A low sheet-metal housing beside a slitter holds a blower. This part closes the housing's end and lets a fitter reach inside. Datum: the housing's lower front corner.

- Housing: 560 mm deep and 710 mm high outside, with bends of 4 mm radius along its two top edges. The wall is welded to it.
- The blower must come out through this end. Seen from here it is 370 mm wide and 490 mm high, stands from 85 to 455 mm back, and its feet are 16 mm above the datum. It can be lifted inside.
- A flat cover, removed only with a tool, closes the opening. It is made to suit.
- The cover's screws must hold without loose nuts.
- Indoor use; painted to match.
- 40 a year.

The blower sets the opening: 420 mm wide and 560 mm high, from 70 to 490 mm back and from 75 to 635 mm up. The blower passes with about 15 mm at its front and 35 mm behind. Its feet have to be lifted 59 mm over the sill, and its top then still clears the upper edge by 70 mm.

The sill and the sides stay 70 to 75 mm wide all round. That keeps the sheet a stiff frame and gives the cover a land to lie on. Corners of 15 mm radius avoid sharp notches.

The wall is laser cut from DC01, with no bends. I choose 3 mm because the cover's six M5 screws are tapped straight into it: that gives nearly four turns of thread, where 2 mm would give two and a half. The screws stand 15 mm outside the opening.

The top corners follow the housing's 4 mm bends, so the weld runs on an even edge.

The part in FreeCAD (millimetres):

```python
"""Motor housing wall.

The housing's lower front corner is at y = 0, z = 50; y runs back and z up.
The wall's outer face lies at x = -1535, and the housing is on its +x side.
"""

import FreeCAD as App
import Part
from FreeCAD import Vector


def row_of(count, pitch, middle=0):
    return [middle + (k - (count - 1) / 2) * pitch for k in range(count)]


DECK = 50  # height of the housing's lower edge
SHEET, COVER_SHEET = 2, 3
HOUSING_DEPTH = 560
LEFT_X = -1535
SEAM_Z = (760, 766)
HATCH, HATCH_AT = (480, 620), (280, 405)
HATCH_SCREWS = [(y, z) for y in row_of(2, 450, HATCH_AT[0]) for z in row_of(3, 295, HATCH_AT[1])]


def edges_along_x(shape):
    return [e for e in shape.Edges if abs(e.tangentAt(e.FirstParameter).x) > 0.999]


def make_motor_housing_wall():
    wall = Part.makeBox(COVER_SHEET, HOUSING_DEPTH, SEAM_Z[0] - DECK, Vector(LEFT_X, 0, DECK))
    top_corners = [e for e in edges_along_x(wall) if e.CenterOfMass.z > SEAM_Z[0] - 0.01]
    wall = wall.makeFillet(2 * SHEET, top_corners)

    width, height = HATCH[0] - 60, HATCH[1] - 60
    corner = Vector(LEFT_X - 1, HATCH_AT[0] - width / 2, HATCH_AT[1] - height / 2)
    opening = Part.makeBox(COVER_SHEET + 2, width, height, corner)
    opening = opening.makeFillet(15, edges_along_x(opening))

    holes = [
        Part.makeCylinder(5 / 2, COVER_SHEET + 2, Vector(LEFT_X - 1, y, z), Vector(1, 0, 0))
        for y, z in HATCH_SCREWS
    ]
    return wall.cut([opening] + holes)


result = make_motor_housing_wall()
Part.show(result)
```
